- Job: pull the second segment of a prosthetic finger round as the first one bends, and hold it when the fingertip is loaded.
- Pins: 2.52 mm in diameter, 39.5 mm apart, parallel. They turn in the neighbouring parts and must be tight in this one.
- Both neighbours take it in slots 2.9 mm wide.
- Measured from the pin-to-pin line, the axis of a spring coil of 3.6 mm radius comes as near as 5.6 mm. This happens in the straight finger, beside the bar.
- Load: 5.6 kN in tension at worst.
- It swings with every grip, 250,000 times, in sweat and soapy water.
- Needed: 1,500 a year.

A flat bar with two eyes is enough for a part that is only pulled. It is laser-cut from hard 301 spring sheet, which yields at about 1,000 MPa and resists sweat. The eyes are reamed to 2.5 mm, so the 2.52 mm pins press in, and a 0.2 mm lead-in starts them.

The sheet is 2.66 mm thick and leaves 0.12 mm on each side in the slots. A PTFE coat keeps it from galling there.

The bar is 3.5 mm deep: 5.6 kN / 9.3 mm² = 600 MPa. It can hardly be deeper, since its edge already passes within 0.3 mm of the spring. The eyes have a radius of 3.2 mm: 5.6 kN / ((6.4 − 2.5) × 2.66) = 540 MPa. Fillets of 1.5 mm join eyes and bar.

The part in build123d (millimetres):

```python
"""Knuckle link."""

import math
from build123d import *

PROXIMAL, MIDDLE = 41, 26  # knuckle to middle joint, middle joint to end joint
LINK_T = 2.66
KNUCKLE_PIN, KNUCKLE_EYE, KNUCKLE_BAR = 2.5, 3.2, 3.5
TIP_PIN, TIP_EYE, TIP_BAR = 2, 1.7, 2.4
PIN_LEAD = 0.2
ANCHOR_R, ANCHOR_ANGLE = 11.6, 17  # this link's first pin, from the knuckle's axis
MIDDLE_EAR = (7.8, -8.3)
DISTAL_EAR = (4.4, -6.5)
CRANK_R = 5.4
CRANK_ANGLE = 5
TIP_LINK_KNEE, KNEE_R = (3.6, 0.6), 10  # only for the finger's other link, which isn't built here


def polar(r, angle, about=(0, 0)):
    return about[0] + r * math.cos(math.radians(angle)), about[1] + r * math.sin(math.radians(angle))


ANCHOR = polar(ANCHOR_R, ANCHOR_ANGLE)
CRANK = polar(CRANK_R, CRANK_ANGLE)
KNUCKLE_LINK = math.dist(ANCHOR, (PROXIMAL + MIDDLE_EAR[0], MIDDLE_EAR[1]))
TIP_LINK = math.dist(CRANK, (MIDDLE + DISTAL_EAR[0], DISTAL_EAR[1]))


def pin_seat(at, d, half):
    """A pin's hole through an eye, with a lead-in on the side from which the pin comes."""
    with BuildPart() as seat:
        with Locations(at):
            Cylinder(d / 2, 2 * half + 1)
        with Locations((*at, half)):
            Cone(d / 2, d / 2 + PIN_LEAD, PIN_LEAD, align=(Align.CENTER, Align.CENTER, Align.MAX))
    return seat.part


def link_outline(length, eye, bar, knee=None):
    with BuildSketch() as plan:
        if knee:
            with BuildLine(mode=Mode.PRIVATE) as spine:
                FilletPolyline((0, 0), knee, (length, 0), radius=KNEE_R)
            SlotArc(spine.wire(), bar)
        else:
            SlotCenterPoint((length / 2, 0), (length, 0), bar)
        with Locations((0, 0), (length, 0)):
            Circle(eye)
        fillet([v for v in plan.vertices() if 0 < v.X < length and abs(min(v.distance_to(end) for end in ((0, 0), (length, 0))) - eye) < 1e-3 and abs(v.Y) > 0.1], 1.5)
    return plan.sketch


LINKS = {"knuckle": ((KNUCKLE_LINK, KNUCKLE_EYE, KNUCKLE_BAR), KNUCKLE_PIN), "tip": ((TIP_LINK, TIP_EYE, TIP_BAR, TIP_LINK_KNEE), TIP_PIN)}


def link(outline, bore):
    with BuildPart() as bar:
        extrude(link_outline(*outline), LINK_T / 2, both=True)
        for x in (0, outline[0]):
            add(pin_seat((x, 0), bore, LINK_T / 2), mode=Mode.SUBTRACT)
    return bar.part


result = link(*LINKS['knuckle'])
```
